A duplex roller chain links two shafts in a lifting robot, and its slack lower run can sag on to the steel floor plate. Design something for it to slide on. We build 1,500 robots a year, with one each.

Take the point midway between the shafts as datum, with heights from the floor plate's top. The shafts are 333 mm apart, and screws can push one of them outward to tension the chain. The chain runs straight along x. Its side plates are 33 wide overall, its pins 36, and a taut lower run has its underside 6.7 mm up. A steel rib crosses at x 90, with a slot that only the chain passes. The floor plate is 4 mm thick and can be tapped.

The sagging run weighs about 0.6 kg. It moves 240 mm each way per lift, at about 75 mm/s. The chain is oiled, and nobody can reach this spot for regular lubrication.

With only 6 N on it at 75 mm/s, this is a wear strip rather than a bearing. Acetal slides on steel without grease and is not harmed by chain oil.

The strip is 5 mm thick. A taut chain passes 1.7 mm above it without touching, and a slack one settles on it before it can reach the floor. The 40 mm width leaves 3.5 mm beyond the side plates on each side. At 140 mm long it covers the middle of the run, where sag is deepest, and ends 20 mm short of the rib. That leaves 97 mm of chain bare toward each shaft. With about 2 mm of slack in all, the chain hangs down to the floor plate there, so it must be tensioned before that; moving the shaft 1 mm takes up 2 mm of slack.

Two M4 screws, 120 apart, hold it to the floor plate. Their heads are countersunk, since the chain runs straight over them. The outline is laser cut from sheet with 2 mm corners, and the holes are drilled and countersunk in a jig. At 1,500 a year a mould would bring nothing to so plain a shape.

CAD program (build123d, mm):

```python
"""Chain guide. The chain's slack run sags on to it."""

import math
from typing import NamedTuple
from build123d import *

CHAIN_GUIDE = (140, 40, 5)
CHAIN_GUIDE_BOLTS = 120
PITCH = {3: 0.5, 4: 0.7, 5: 0.8, 6: 1, 8: 1.25, 10: 1.5, 12: 1}  # coarse threads, but for M12 x 1
CLEAR = {3: 3.4, 4: 4.5, 5: 5.5, 6: 6.6, 8: 9, 10: 11}
SINK = 2.24  # ISO 10642 head over thread
Z = Vector(0, 0, 1)
UP = (Align.CENTER, Align.CENTER, Align.MIN)
CUT = Mode.SUBTRACT
SIDES = (-1, 1)
CORNERS = [(e, s) for e in SIDES for s in SIDES]  # signs of x and y


class Bore(NamedTuple):
    """A machined hole. kind: drill, tap, ream (H7), or fit (H7, reamed or bored, with lead-ins). sink: a countersink's diameter."""
    at: tuple
    d: float
    depth: float
    kind: str = "drill"
    along: tuple = (0, 0, -1)
    sink: float = 0
    blind: bool = False


LEAD_IN, OBLONG_R = 0.5, 2


def tan(angle):
    return math.tan(math.radians(angle))


def grid_of(size, at=(0, 0)):
    return list(dict.fromkeys((at[0] + e * size[0] / 2, at[1] + s * size[1] / 2) for e, s in CORNERS))


def sunk(points, t, thread):
    return [Bore((x, y, t), CLEAR[thread], t, sink=SINK * thread) for x, y in points]


def place(origin, z=Z, x=None):
    return Plane(origin, x_dir=x, z_dir=z).location


def machine(bores):
    """Cuts the holes into the part that is being built."""
    for b in bores:
        r, run = b.d / 2, 0 if b.blind else 0.5
        with Locations(place(b.at, b.along)):
            rounds((b.d, -0.5, b.depth + run), mode=CUT)
            if mouth := b.sink / 2 or (r + LEAD_IN) * (b.kind == "fit"):
                with Locations((0, 0, -0.2)):
                    Cone(mouth + 0.2, r - 0.2, mouth - r + 0.4, align=UP, mode=CUT)
            if b.kind == "fit" and not b.blind:
                with Locations((0, 0, b.depth - LEAD_IN - 0.2)):
                    Cone(r - 0.2, mouth + 0.2, LEAD_IN + 0.4, align=UP, mode=CUT)
            if b.kind == "tap" and b.blind:
                rounds((b.d - PITCH[b.d], 0, b.depth + 3 * PITCH[b.d]), mode=CUT)
            if b.kind == "ream" and b.blind:
                with Locations((0, 0, b.depth)):
                    Cone(r, 0, r * tan(31), align=UP, mode=CUT)  # the drill's point


def rounds(*steps, mode=Mode.ADD):
    """Cylinders about z, each as (diameter, from, to)."""
    for d, z0, z1 in steps:
        with Locations((0, 0, z0)):
            Cylinder(d / 2, z1 - z0, align=UP, mode=mode)


def oblong(w, h, at=(0, 0)):
    with BuildSketch() as s:
        with Locations(at):
            RectangleRounded(w, h, OBLONG_R)
    return s.sketch


CHAIN_GUIDE_BORES = sunk(grid_of((CHAIN_GUIDE_BOLTS, 0)), CHAIN_GUIDE[2], 4)
profile = oblong(*CHAIN_GUIDE[:2])
t = CHAIN_GUIDE[2]
bores = CHAIN_GUIDE_BORES

with BuildPart() as part:
    extrude(profile, t, dir=Z)
    machine(bores)

result = part.part
```
